A robot's forearm rolls on one crossed roller bearing. This part holds that bearing's outer ring and a shaft seal against a wall inside the elbow casting. Measure forward from the wall's face.

- Bearing: 70 × 100 × 13 mm, split outer ring, one face against the wall. The ring must be clamped even if it is 0.1 mm narrow.
- Shaft seal ahead of it: 80 × 95 × 8 mm.
- Casting: a 132 mm bore round the part; the joint must hold grease.
- The wall is 26 mm thick, with seven holes for M5 × 40 screws from behind, on a 116 mm circle at 45° steps. The eighth place is taken by a gearhead.
- The forearm's flange, 130 mm across, turns at 33 mm. The heads of its eight M6 screws, on a 114 mm circle, stand 6 mm out toward the wall, to 27 mm.
- Tilting moment 340 N·m in an emergency stop.
- 300 needed each year.

The clamping decides the shape. The bearing's seat is 12.8 mm deep for a 13 mm ring, so the ring stands 0.2 mm proud and the screws press it, not the housing, against the wall. A ring 0.1 mm narrow is still held.

Ahead of the ring is a lip 4 mm thick and 92 mm in bore, which covers 4 mm of the ring's face. The seal's 95 mm seat follows, and the part ends at 25 mm, 8 mm clear of the turning flange and 2 mm clear of its screw heads.

Seven M5 threads, 16 deep, take the tilt: evenly spaced, the worst screw would see 4 × 340 / (7 × 0.116) = 1.7 kN. The gap at the eighth place raises this to about 2.0 kN on the screws beside it, well within what 14 mm of engaged thread holds in 6061-T6.

It is turned from aluminium tube, with bearing seat and outside spigot in one chucking, so the bearing runs true to the casting. An O-ring in the groove round the spigot keeps the grease from creeping forward. It does not guard the seven screw holes, which lead back through the wall: flange sealant must fill the 0.2 mm gap between housing and wall at assembly.

The part in CadQuery (millimetres):

```python
"""J4 bearing housing, for the forearm's roll axis. z = 0 is the wall's face, and forward is -z."""

import math
import cadquery as cq

PITCH = {3: 0.5, 4: 0.7, 5: 0.8, 6: 1, 8: 1.25, 10: 1.5, 12: 1.75, 16: 2}  # ISO coarse threads
DRILL_POINT = 140
LEAD_IN = 0.5
MILLED_FIT = 0.08


def polar(r, degrees):
    return r * math.cos(math.radians(degrees)), r * math.sin(math.radians(degrees))


GROOVE = (2.7, 1.55)
J4_HOUSING_D, J4_HOUSING_L, J4_PCD = 132, 25, 116
J4_POINTS = [polar(J4_PCD / 2, a) for a in range(-135, 136, 45)]
ROLLER, NIP = (70, 100, 13), 0.2  # the outer ring stands this proud of its seat, so that the screws clamp even a ring that is 0.1 under size
LIP_SEAL = (80, 95, 8)
LIP_T = 4
LIP_D = 92
J4_GROOVE_Z = -8


def tap_drill(d, depth):
    """The solid of a tapped hole, its mouth at the origin and its drill's point down."""
    pilot, drilled = round(d - PITCH[d] + 0.01, 1), depth + 3 * PITCH[d]
    tip = drilled + pilot / 2 / math.tan(math.radians(DRILL_POINT / 2))
    return (
        cq.Workplane("XZ")
        .polyline([(0, 0.1), (d / 2, 0.1), (d / 2, -depth), (pilot / 2, -depth), (pilot / 2, -drilled), (0, -tip)])
        .close()
        .revolve(360, (0, 0, 0), (0, 1, 0))
        .val()
    )


def ring_groove(d, z):
    """An O-ring's groove round a spigot, centred at z."""
    return (
        cq.Workplane("XY", origin=(0, 0, z - GROOVE[0] / 2))
        .circle(d / 2 + 0.5)
        .circle(d / 2 - GROOVE[1])
        .extrude(GROOVE[0])
    )


housing = (
    cq.Workplane("XY", origin=(0, 0, -J4_HOUSING_L))
    .circle((J4_HOUSING_D - MILLED_FIT) / 2)
    .extrude(J4_HOUSING_L - NIP)
    .edges("%CIRCLE")
    .chamfer(1)
)

# the roller bearing's seat, the lip and the seal's seat
housing = (
    housing.faces(">Z")
    .workplane(origin=(0, 0, 0))
    .cboreHole(LIP_D, ROLLER[1], ROLLER[2] - NIP)
    .faces("<Z")
    .workplane(origin=(0, 0, 0))
    .circle(LIP_SEAL[1] / 2)
    .cutBlind(-(J4_HOUSING_L - ROLLER[2] - LIP_T))
)
for end in (">Z", "<Z"):
    housing = housing.faces(end).edges(cq.selectors.RadiusNthSelector(0)).chamfer(LEAD_IN)

tap = tap_drill(5, 16)
taps = (
    cq.Workplane("XY", origin=(0, 0, -NIP))
    .pushPoints(J4_POINTS)
    .eachpoint(lambda place: tap.moved(place), useLocalCoordinates=True)
)

result = housing.cut(ring_groove(J4_HOUSING_D, J4_GROOVE_Z)).cut(taps)
```
